- Fits on a servo motor's shaft and drives the base axis of a robot arm.
- Everything is measured from the motor's mounting face. The shaft is 22 mm in diameter and ends at 55 mm, with a 6 mm wide key and an M8 thread in its end. A 28 mm collar on it ends at 6 mm.
- It meshes with a 116-tooth gear of module 2 and 20° pressure angle, 146 mm off the shaft, whose teeth lie between 46 and 62 mm.
- The chamber round it is 68 mm in bore and ends at 65 mm.
- Up to 28.6 N m and 4,500 rpm, reversing, in grease.
- The centres may come 0.33 mm closer through tolerances. The large gear provides half of the backlash.
- 600 pieces a year.

With a 116-tooth gear 146 mm away, module 2 leaves 146 - 116 = 30 teeth. The tip diameter is 64 mm, 2 mm clear of the chamber all round.

Small teeth at 4,500 rpm need a hard surface over a tough core. The piece is turned, broached and hobbed from 16MnCr5, case-hardened, and then ground in the bore and on the teeth's flanks, which the quench warps. The teeth run from 44 to 62 mm and cover the whole width of the large gear. They are thinned by 0.13 mm as this gear's share of the backlash. With the centres 0.33 mm closer, the pair keeps 0.26 - 2 x 0.33 x tan 20° = 0.02 mm, which leaves no room for unground flanks.

A 40 mm hub reaches back to the motor's collar. The bore ends at 55.5 mm, half a millimetre past the shaft, so the end screw clamps the pinion and not the shaft's end. A 30 mm recess takes the washer, since the chamber leaves only 3 mm beyond the teeth.

The key carries 28.6 / 0.011 = 2,600 N, and the hub keeps 6.2 mm of wall over its slot.

The part in CadQuery (millimetres):

```python
"""J1 pinion."""

import math
import cadquery as cq


def polar(radius, angle):
    return radius * math.cos(math.radians(angle)), radius * math.sin(math.radians(angle))


PRESSURE = math.radians(20)
J1_BACKLASH = 0.13
key_shaft, key_wide, key_hub = 22, 6, 13.8  # DIN 6885; hub: from the axis to the floor of the hub's slot
collar, shaft = 6, 55
module, teeth, z0, z1 = 2, 30, 44, 62
hub, sink = 40, 30

pitch = module * teeth / 2
tip = pitch + module
root = pitch - 1.25 * module


def involute_teeth(workplane):
    """The outline of a spur gear, with a tooth on +x."""
    base = pitch * math.cos(PRESSURE)

    def unwound(r):
        return math.tan(math.acos(base / r)) - math.acos(base / r)

    def half(r):
        return math.degrees((math.pi * module / 2 - J1_BACKLASH) / (2 * pitch) + unwound(pitch) - unwound(max(r, base)))

    radii, step = [root + (tip - root) * k / 4 for k in range(5)], 360 / teeth
    outline = workplane.moveTo(*polar(root, -half(root)))
    for k in range(teeth):
        at = k * step
        up = [polar(r, at - half(r)) for r in radii]
        down = [polar(r, at + half(r)) for r in radii[::-1]]
        outline = (
            outline.spline(up[1:], includeCurrent=True)
            .threePointArc(polar(tip, at), down[0])
            .spline(down[1:], includeCurrent=True)
            .threePointArc(polar(root, at + step / 2), polar(root, at + step - half(root)))
        )
    return outline.close()


# Its bore is 0.5 longer than the shaft, so that the end screw clamps it against the collar.
r, end = key_shaft / 2, shaft + 0.5
blank = (
    cq.Workplane("XZ")
    .polyline([
        (hub / 2 - 0.5, collar), (hub / 2, collar + 0.5),
        (hub / 2, z0),
        (tip - 0.4, z0), (tip, z0 + 0.4),
        (tip, z1 - 0.4), (tip - 0.4, z1),
        (sink / 2 + 0.5, z1), (sink / 2, z1 - 0.5),
        (sink / 2, end),
        (r, end),
        (r, collar + 0.5), (r + 0.5, collar),
    ])
    .close()
    .revolve(360, (0, 0), (0, 1))
)

tooth_gaps = involute_teeth(cq.Workplane("XY", origin=(0, 0, z0)).circle(tip + 2)).extrude(z1 - z0)

# The slot in the hub, on its +x side
keyway = cq.Workplane("XY").box(key_hub, key_wide, z1, centered=(False, True, False))

result = blank.cut(tooth_gaps).cut(keyway)
```
